A motor drives a toothed-belt pulley through this shaft. Positions are along the shaft from the pulley's middle.

- Pulley: 20 mm bore, 28.5 mm long, keyed with a 6 × 6 × 22 mm parallel key
- A loose spacer on each side of the pulley, 20.1 mm bore, 25 mm outside, 6.9 mm long, fills the room up to the bearing
- Two ball bearings, bore 17 mm, 14 mm wide, inner faces at ±21.15 mm, one pressed on from each end
- Housing face at 39 mm; the customer's coupling needs a 16 mm end with a 5 mm keyway, standing out 31 mm
- Belt pull 1,890 N at the middle, torque 12.5 N m in both directions, 960 rpm
- Pulley and bearings must run true to each other
- 500 a year, dry workshop

The diameters step down from the middle, 20, 17 and 16 mm, so the pulley slides on and each bearing passes freely until it reaches its seat. The 20 mm part ends in shoulders 42.3 mm apart, level with the spacers' outer ends. The bearings' corners are rounded by at least 1 mm, so the shoulders offer them a rim of less than 0.2 mm; the bearings press against the spacers, which reach out to 25 mm.

With supports 56.3 mm apart, the belt bends the shaft with 1,890 × 56.3 / 4 = 26.6 N m. At the keyed middle that is about 41 MPa, and the torque adds about 17 MPa at the keyed input end. C45 carries this without hardening.

The shaft is turned from both ends and both keyways are milled from the same side. All seats are then ground in one holding between centres, so they share one axis. Plain ends would give the centres no hold, so each end has a centre hole, 2.5 mm with a 5.3 mm mouth (DIN 332 form A). The input keyway's floor lies 5 mm from the axis, which leaves 2.35 mm of steel beside the mouth. Reliefs 2 mm wide and 0.2 mm deep let the wheel run out at the bearing shoulders. The input keyway is open at the end, 25 mm long.

CAD program (CadQuery, mm):

```python
"""Input shaft. Along Z, the input end up; origin under the pulley's middle; both keyways toward +X."""

import cadquery as cq

BORE_CHAMFER = 0.3  # at both ends of the 20 mm part
BLOCK_W = 78
DRIVE_BEARING = (17, 47, 14)
DRIVE_GROOVE_W = 1.85
DRIVE_MARGIN = 2
DRIVE_SPAN = BLOCK_W - 2 * (DRIVE_MARGIN + DRIVE_GROOVE_W + DRIVE_BEARING[2])  # between the bearings
SHAFT_D, SHAFT_OUT = 16, 31
JOURNAL_D, JOURNAL_L, HUB_D = 17.01, 15, 20  # the journals are m5
SHAFT_CHAMFER, RELIEF_W, RELIEF_DEPTH = 0.5, 2, 0.2
CENTRE_D, CENTRE_MOUTH, CENTRE_DEPTH = 2.5, 5.3, 5.5  # DIN 332 form A, for grinding between centres
INPUT_KEY_W, INPUT_KEY_DEPTH, INPUT_KEY_L = 5, 3, 25  # DIN 6885
KEY_W = 6
KEY_L = 22
KEY_DEPTH = 3.5
SLIP = 0.02

SHAFT_TIP, SHAFT_TAIL = BLOCK_W / 2 + SHAFT_OUT, -DRIVE_SPAN / 2 - JOURNAL_L

hub, journal, end, c = (HUB_D - SLIP) / 2, JOURNAL_D / 2, SHAFT_D / 2, SHAFT_CHAMFER
shoulder, step = DRIVE_SPAN / 2, -SHAFT_TAIL
seat = [(hub, shoulder - BORE_CHAMFER), (hub - BORE_CHAMFER, shoulder), (journal - RELIEF_DEPTH, shoulder), (journal - RELIEF_DEPTH, shoulder + RELIEF_W),
        (journal, shoulder + RELIEF_W), (journal, step - c), (end, step)]
# A centre hole's radii and depths: a 120 degree drill point and a 60 degree cone
centre = [(0, CENTRE_DEPTH), (CENTRE_D / 2, CENTRE_DEPTH - CENTRE_D / 2 / 3 ** 0.5),
          (CENTRE_D / 2, (CENTRE_MOUTH - CENTRE_D) / 2 * 3 ** 0.5), (CENTRE_MOUTH / 2, 0)]
shaft = (
    cq.Workplane("XZ")
    .polyline([*[(r, SHAFT_TAIL + z) for r, z in centre], *[(r, -z) for r, z in reversed(seat)], *seat,
               (end, SHAFT_TIP - c), (end - c, SHAFT_TIP), *[(r, SHAFT_TIP - z) for r, z in reversed(centre)]])
    .close()
    .revolve(360, (0, 0), (0, 1))
)
keyway = (
    cq.Workplane("YZ")
    .workplane(offset=HUB_D / 2 - KEY_DEPTH)
    .slot2D(KEY_L, KEY_W, 90)
    .extrude(KEY_DEPTH)
)
input_keyway = (
    cq.Workplane("YZ")
    .workplane(offset=end - INPUT_KEY_DEPTH)
    .center(0, SHAFT_TIP)
    .slot2D(2 * INPUT_KEY_L, INPUT_KEY_W, 90)
    .extrude(2 * INPUT_KEY_DEPTH)
)

result = shaft.cut(keyway).cut(input_keyway)
```
